- Crossbar between the side plates of a prosthetic ankle; a polyurethane spring on the foot pushes up against it as the toe rises.
- Datum: middle of the spring's top; x toward the heel, z up.
- Spring: 25 mm wide with a 10.5 mm bore, and up to about 30 mm when it bulges. It pushes with 2.2 kN in walking and 4 kN at the end of travel.
- Side plates: inner faces at y = ±22, 5 mm thick, with an 8 mm hole, chamfered 0.4 mm at its mouth to clear a tenon's root radius, at (1.5, -2) and an M5 clearance hole at (11, -3.7).
- Above: a battery sleeve, its underside 7.4 mm over the datum and falling 6 degrees toward the heel.
- In front, the foot's rubber rim swings up: ahead of x = -5, stay within y = ±14.
- Dry, some dust. Make 100 a year.

With 4 kN from below and only 7.4 mm of height, bending settles the section. Each half of the load acts about 6 mm from the middle and is carried in the middle of a plate, at 24.5 mm, so the moment is 2000 × 18.5 = 37 Nm. A web 28.5 mm wide and about 7 mm thick has 231 mm³, which gives about 160 MPa. That suits 7075-T6, and the bar is milled from solid.

The top slopes by 6 degrees, parallel to the sleeve, so the web uses the height there is and keeps about 0.3 mm clear.

At each end a lug hangs below the spring's face, deep enough for a tenon and a thread. The lugs are 30 mm apart, which lets the spring bulge. A 7.98 mm tenon, 5 mm long, carries the load into each plate, and an M5 screw holds the plate on and keeps the bar from turning.

The front corners are cut back outside y = ±13 for the rubber rim, with 3 mm inside radii.

The part in build123d (millimetres):

```python
"""Spring bar. Ties the frames together under the pack, and presses on the toe spring, the middle of whose top is its origin."""

import math
from build123d import *

X, Y, Z = Vector(1, 0, 0), Vector(0, 1, 0), Vector(0, 0, 1)
SIDES = (-1, 1)
SLIP = 0.02
PIN_D = 8
PLATE_Y = 22
PLATE_OUT = 27
AXLE_ROOT = 0.5
BAR_FRONT, BAR_REAR, BAR_T, BAR_LUG, BAR_ROOT, BAR_TENON, BAR_SCREW = -13, 15.5, 7.1, 15, 1, (1.5, -2), (11, -3.7)
BAR_NOSE, BAR_NOSE_ROOT = (-4, 13), 3
PACK_LEAN = 6


def round_about(*circles):
    """The outline that runs anticlockwise round circles (x, y, radius); a negative radius is an inside corner."""
    touches = []
    for (x0, y0, r0), (x1, y1, r1) in zip(circles, circles[1:] + circles[:1]):
        out = math.atan2(y1 - y0, x1 - x0) - math.acos((r0 - r1) / math.hypot(x1 - x0, y1 - y0))
        touches.append(out)
    edges = []
    for k, (x, y, r) in enumerate(circles):
        start, end = touches[k - 1], touches[k]
        sweep = (end - start) % (2 * math.pi) if r > 0 else -((start - end) % (2 * math.pi))
        arc = [(x + r * math.cos(start + sweep * f), y + r * math.sin(start + sweep * f)) for f in (0, 0.5, 1)]
        x1, y1, r1 = circles[(k + 1) % len(circles)]
        edges += [Edge.make_three_point_arc(*arc), Edge.make_line(arc[2], (x1 + r1 * math.cos(end), y1 + r1 * math.sin(end)))]
    return Face(Wire(edges))


def oblong(x0, x1, y0, y1, r):
    return round_about((x1 - r, y0 + r, r), (x1 - r, y1 - r, r), (x0 + r, y1 - r, r), (x0 + r, y0 + r, r))


def corners(*points):
    return Face(Wire.make_polygon(points))


def upright(face, z0, z1, mode=Mode.ADD):
    """Extrudes a plan from z0 to z1."""
    extrude(Plane.XY.offset(z0) * face, amount=z1 - z0, dir=Z, mode=mode)


def across(face, y0, y1, mode=Mode.ADD, datum=Vector()):
    """Extrudes a side view (x, z) from y0 to y1; datum is the point of the sketch that is the piece's origin."""
    extrude(Plane((-datum.X, y0, -datum.Z), x_dir=X, z_dir=-Y) * face, amount=y1 - y0, dir=Y, mode=mode)


def lengthwise(face, x0, x1, mode=Mode.ADD):
    """Extrudes an end view (y, z) from x0 to x1."""
    extrude(Plane.YZ.offset(x0) * face, amount=x1 - x0, dir=X, mode=mode)


def holes(places, way, *profile):
    """Cuts a round hole of (diameter, depth) steps at each place, going in along way."""
    tool = Solid.revolve(Plane.XZ * corners((0, profile[0][1]), *[(d / 2, z) for d, z in profile]), 360, Axis.Z)
    add([Plane(Vector(place), z_dir=way).location * tool for place in places], mode=Mode.SUBTRACT)


def drilled(places, way, d, depth):
    holes(places, way, (d, 0), (d, depth), (0, depth))


def stub(d, length):
    """A round tenon or axle that stands on z = 0, with a rounded root."""
    with BuildPart() as part:
        with BuildSketch(Plane.XZ):
            with BuildLine():
                Polyline((d / 2, AXLE_ROOT), (d / 2, length), (0, length), (0, 0), (d / 2 + AXLE_ROOT, 0))
                RadiusArc((d / 2 + AXLE_ROOT, 0), (d / 2, AXLE_ROOT), AXLE_ROOT)
            make_face()
        revolve(axis=Axis.Z)
    return part.part


def at(point, way=Z, x=X):
    """Places a piece with its z axis along way."""
    way = Vector(way)
    return Plane(Vector(point), x_dir=x if abs(way.dot(x)) < 0.01 else Y, z_dir=way).location


def on_side(s, x, y, z):
    """A place on the side s of the leg, facing outward."""
    return at((x, s * y, z), s * Y)


(tx, tz), (sx, sz), slope = BAR_TENON, BAR_SCREW, math.tan(math.radians(PACK_LEAN))
front, rear, (nose_x, nose_half) = BAR_FRONT + 1, BAR_REAR - 1, BAR_NOSE
with BuildPart() as bar:
    across(round_about((front, 1, 1), (tx, tz, 5), (sx, sz, BAR_REAR - sx), *[(x, BAR_T - 1 - x * slope, 1) for x in (rear, front)]), -PLATE_Y, PLATE_Y)
    lengthwise(oblong(-BAR_LUG, BAR_LUG, -20, 0, BAR_ROOT), BAR_FRONT, BAR_REAR, Mode.SUBTRACT)
    for s in SIDES:
        upright(oblong(2 * BAR_FRONT, nose_x, *sorted((s * nose_half, s * 30)), BAR_NOSE_ROOT), -20, 20, Mode.SUBTRACT)  # clears the foot shell
        add(on_side(s, tx, PLATE_Y, tz) * stub(PIN_D - SLIP, PLATE_OUT - PLATE_Y))
        drilled([(sx, s * PLATE_Y, sz)], -s * Y, 5, PLATE_Y - BAR_LUG)

result = bar.part
```
